Each of the robot's two batteries stands on a steel floor and can slide out sideways for service. Please design the piece that keeps one from sliding out on the road.

Take the battery's outer face at floor level as the datum. The case is 198 mm long, 171 mm high, weighs 15 kg, and its width varies by 2 mm from one to the next. In the floor are two M6 threads, 21 mm outboard of the nominal face and 40 mm to either side of the battery's middle. The supporting floor ends 36 mm outboard. Raised edges limit the length to 204 mm.

Design for a 3 g sideways jolt, 441 N. The piece must come off with a hand tool, and leave nothing in the battery's way. It sees spray. We need 60 a year.

A folded angle does the job: one leg against the case, one on the floor. It is laser cut from 3 mm S235, bent once and coated.

The upright leg is 28 mm high and 120 mm long. Even with the whole 441 N at its top edge, about 25 mm above the foot, the bend sees 441 x 25 / 180 mm³ = 61 MPa, far below yield. The foot is 36 mm wide and ends with the floor.

Two slots, 21 mm from the battery's face, let the stop move 2 mm either way, so it can be pushed up against any case before tightening. The slots run in the direction of the load, so friction must hold it. Two M6 bolts at a modest 4 kN each give 2 x 4,000 x 0.15 = 1,200 N. With both bolts out, the whole stop lifts away.

CAD program (build123d, mm):

```python
"""Battery stop. Its slots let it be set against the battery."""

from build123d import *

SIDES = (-1, 1)  # left, right
AHEAD = (0, 1, 0)
CLEAR = {3: 3.4, 4: 4.5, 5: 5.5, 6: 6.6, 8: 8.4, 10: 10.5, 12: 12.3}  # clearance holes, by thread
SKIN, BEND_R = 2, 3  # body sheet and its inside bend radius
BRACKET_T, BRACKET_R = 3, 4  # steel brackets
RAIL_X = 190
BATTERY = (166, 198, 171)
BATTERY_RIB = (6, 180, 12)
BATTERY_X = (BATTERY[0] + BATTERY_RIB[0]) / 2
BATTERY_STOP, BATTERY_STOP_BOLT_Y, BATTERY_STOP_SET = (36, 120, 28), 40, 4
BATTERY_STOP_X = BATTERY_X + BATTERY[0] / 2


def outline(*corners):
    """A polygon; a corner's third value is its radius."""
    area = sum(a[0] * b[1] - b[0] * a[1] for a, b in zip(corners, corners[1:] + corners[:1]))
    with BuildSketch() as sketch:
        Polygon(*[c[:2] for c in (corners if area > 0 else corners[::-1])], align=None)
        for corner in corners:
            if len(corner) > 2:
                fillet(sketch.vertices().sort_by_distance((*corner[:2], 0))[0], corner[2])
    return sketch.sketch


def beside(path, gap):
    """The path that runs gap to the left of this one."""
    normals = [Vector(a[1] - b[1], b[0] - a[0]).normalized() for a, b in zip(path, path[1:])]
    shifts = [(m + n) * (gap / (1 + m.dot(n))) for m, n in zip(normals[:1] + normals, normals + normals[-1:])]
    return [(p[0] + s.X, p[1] + s.Y) for p, s in zip(path, shifts)]


def folded(path, t=SKIN, r=BEND_R):
    """The section of a folded sheet that lies to the left of the path, with inside radius r."""
    face, back = list(path), beside(path, t)
    for k, (a, b, c) in enumerate(zip(path, path[1:], path[2:]), 1):
        turns_left = (b[0] - a[0]) * (c[1] - b[1]) > (b[1] - a[1]) * (c[0] - b[0])
        face[k], back[k] = (*face[k], r + t * turns_left), (*back[k], r + t * (not turns_left))
    return outline(*face, *back[::-1])


def along_y(sketch, y0, y1, mode=Mode.ADD):
    extrude(Plane.XZ.offset(-y0) * sketch, amount=y1 - y0, dir=AHEAD, mode=mode)


foot, length, height = BATTERY_STOP
with BuildPart() as stop:
    along_y(folded([(0, height), (0, 0), (foot, 0)], BRACKET_T, BRACKET_R), -length / 2, length / 2)
    with BuildSketch():
        with Locations(*[(RAIL_X - BATTERY_STOP_X, s * BATTERY_STOP_BOLT_Y) for s in SIDES]):
            SlotCenterToCenter(BATTERY_STOP_SET, CLEAR[6])
    extrude(amount=BRACKET_T, mode=Mode.SUBTRACT)

result = stop.part
```
